This part carries a suction tool and a wrist camera on a robot's tool flange, which follows ISO 9409-1-50-4-M6. From the flange's centre, with x towards the camera, the flange is 63 mm across and has four M6 threads, 9 mm deep, on a 50 mm circle at 45° to x, a 31.5 mm recess 6 mm deep, and a 6 mm dowel at y = 25 mm that stands 6 mm proud. The suction tool hangs on a central M10 stud, 10 mm long and relieved for the first 2.5 mm, and lifts 1 kg; the camera (175 g) comes in two halves, 40 mm wide and the upper one ending at x = 66 mm, that clamp the part between them with M4 x 25 screws at x = 50, y = ±12 mm, which pass 10 mm of the upper half and enter threads 9 mm deep in the lower one. People handle it when changing tools, and 3,000 are needed a year.

The camera's screws settle the thickness. Of 25 mm, 10 mm lies in the upper half, so a 9 mm plate leaves 6 mm of thread in the lower one. M6 x 16 screws through the same 9 mm enter the flange by 7 mm, short of its 9 mm limit.

The outline is the flange's 63 mm disc with an arm 44 mm wide that runs out to x = 66 mm, so it backs the camera except at the corners, which have 11 mm radii.

A pilot 31.46 mm across and 3 mm high centres the plate in the recess, and a 6.02 mm hole over the dowel sets its angle. The pilot also lengthens the central M10 thread to 11.2 mm between its broken mouths, but the stud fills only 7.5 mm of it, which is ample for 1 kg.

Aluminium 6061-T6 keeps weight off the wrist. The pilot stands on one face only, so the plate is milled from both sides in two set-ups. Its outer edges are broken by 0.4 mm for the hands. So are the mouths of all eight holes, on both sides, because left sharp they could cut a finger when the tool is changed.

The part in CadQuery (millimetres):

```python
"""Tool plate. Mates with the flange to ISO 9409-1-50-4-M6."""

import math
import cadquery as cq

SLIP = 0.04  # spigots and pilots, off the shaft
LEAD_IN = 0.4
EDGE_BREAK = 0.4  # on cut edges that a hand meets
CLEARANCE = {2.5: 2.9, 3: 3.4, 4: 4.5, 5: 5.5, 6: 6.6, 8: 9.0}
FLANGE_D, FLANGE_PCD, FLANGE_RECESS, FLANGE_PIN = 63, 50, (31.5, 6), (6, 6.5)
TOOL_PLATE, TOOL_ARM, TOOL_ARM_WIDTH, TOOL_PILOT = 9, 66, 44, 3
HOLDER_THREAD = 10
CAMERA_SCREW = (50, 12)


def polar(radius, angle):
    return radius * math.cos(math.radians(angle)), radius * math.sin(math.radians(angle))


def bolt_circle(pcd, count):
    """Evenly spaced places, the first half a step from +x."""
    return [polar(pcd / 2, (k + 0.5) * 360 / count) for k in range(count)]


FLANGE_BOLTS = bolt_circle(FLANGE_PCD, 4)
FLANGE_PINS = [(0, FLANGE_PCD / 2)]
CAMERA_SCREWS = [(CAMERA_SCREW[0], side * CAMERA_SCREW[1]) for side in (1, -1)]


plate = (
    cq.Workplane("XY")
    .circle(FLANGE_D / 2)
    .extrude(-TOOL_PLATE)
    .moveTo(TOOL_ARM / 2, 0)
    .rect(TOOL_ARM, TOOL_ARM_WIDTH)
    .extrude(-TOOL_PLATE)
    .edges("|Z")
    .fillet(11)
    .faces("|Z")
    .edges()
    .chamfer(EDGE_BREAK)
)

pilot = (
    cq.Workplane("XY")
    .circle((FLANGE_RECESS[0] - SLIP) / 2)
    .extrude(TOOL_PILOT)
    .faces(">Z")
    .edges()
    .chamfer(LEAD_IN)
)

plate = (
    plate.union(pilot)
    .faces(">Z")
    .workplane(origin=(0, 0, 0))
    .pushPoints([(0, 0)])
    .hole(HOLDER_THREAD)
    .pushPoints(FLANGE_BOLTS)
    .hole(CLEARANCE[6])
    .pushPoints(FLANGE_PINS)
    .hole(FLANGE_PIN[0] + 0.02)
    .pushPoints(CAMERA_SCREWS)
    .hole(CLEARANCE[4])
)

# the holes' mouths, on both sides
plate = plate.edges("%CIRCLE").filter(lambda e: e.radius() < 6).chamfer(EDGE_BREAK)

result = plate
```
